- The high-voltage lead of a glass laser tube must be held on its way to the tube, well away from earthed metal.
- Voltage: about 40 kV when the tube strikes, 30 kV running. The lead has its own silicone insulation and is 6 mm thick.
- Below: an earthed aluminium plate, 16 mm thick, with a 5.5 mm hole that is open from underneath. Its top is the datum.
- Above: the tube's terminal has its axis 145 mm over the datum. The lead should run level to it, across the top of this part, and be tied there with a cable tie 2.5 mm wide.
- Forces: only the lead's own stiffness and the jerks of a moving gantry, taken as 10 N sideways.
- The air inside the housing is dry but can carry some dust.
- One in each machine, 200 a year.

At 40 kV the post itself has to insulate, in case the lead's silicone is damaged. Acetal does that, takes up little moisture, and can be sawn, drilled and tapped like soft metal. A length of 16 mm rod is therefore enough, with no mould.

The length is 142 mm: the terminal's 145 mm less half the lead's thickness. The lead then lies on the top and runs level. The same length gives 142 mm of surface between lead and plate, 3.5 mm for each kilovolt, which leaves a margin for dust.

A 3.5 mm cross hole, 5 mm below the top, takes the cable tie. The foot has an M5 thread in a hole 17 mm deep. An M5 x 30 screw through the 16 mm plate fills 14 mm of it and ends about 120 mm below the tie.

A side pull of 10 N at the top bends the foot with 1.4 N m, under 4 MPa.

The part in build123d (millimetres):

```python
"""Lead post. The anode lead is tied to its top, away from all metal."""

from build123d import *

BLOCK_H = 30
EDGE_HOLE_L = {5: 17, 8: 19}
CHEEK_TOP = 820
SADDLE_T = 16
SADDLE_TOP = CHEEK_TOP + SADDLE_T
GRID = 40
X_BEAM_TOP = SADDLE_TOP + 2 * GRID
CARRIAGE_T = 8
CARRIAGE_Z = X_BEAM_TOP + BLOCK_H
CARRIAGE_TOP = CARRIAGE_Z + CARRIAGE_T
MIRROR_LEG = 27
OPTIC_Z = CARRIAGE_TOP + MIRROR_LEG
TIE_HOLE = 3.5
HV_LEAD_D = 6
LEAD_POST_D = 16
LEAD_POST_L = OPTIC_Z - HV_LEAD_D / 2 - SADDLE_TOP
LEAD_TIE_IN = 5
UP = (Align.CENTER, Align.CENTER, Align.MIN)
CUT = Mode.SUBTRACT


def at(x, y, z, way="+Z", across=None):
    """A place whose z axis points along way, and whose x axis along across."""
    unit = lambda word: tuple(float(word[0] + "1") * (a == word[1]) for a in "XYZ")
    return Location(Plane((x, y, z), x_dir=unit(across or ("+Y" if way[1] == "X" else "+X")), z_dir=unit(way)))


def on(homes, pattern):
    """A pattern of places, repeated on each home."""
    return [home * place for home in homes for place in pattern]


def disc(d, z0, z1, mode=Mode.ADD, places=(Pos(),)):
    with Locations(*on(places, [Pos(0, 0, z0)])):
        Cylinder(d / 2, z1 - z0, align=UP, mode=mode)


def drill(places, d, depth):
    disc(d, -depth, 0, CUT, places)


with BuildPart() as post:
    disc(LEAD_POST_D, 0, LEAD_POST_L)
    disc(5, 0, EDGE_HOLE_L[5], CUT)
    drill([at(0, LEAD_POST_D / 2, LEAD_POST_L - LEAD_TIE_IN, "+Y")], TIE_HOLE, LEAD_POST_D)

result = post.part
```
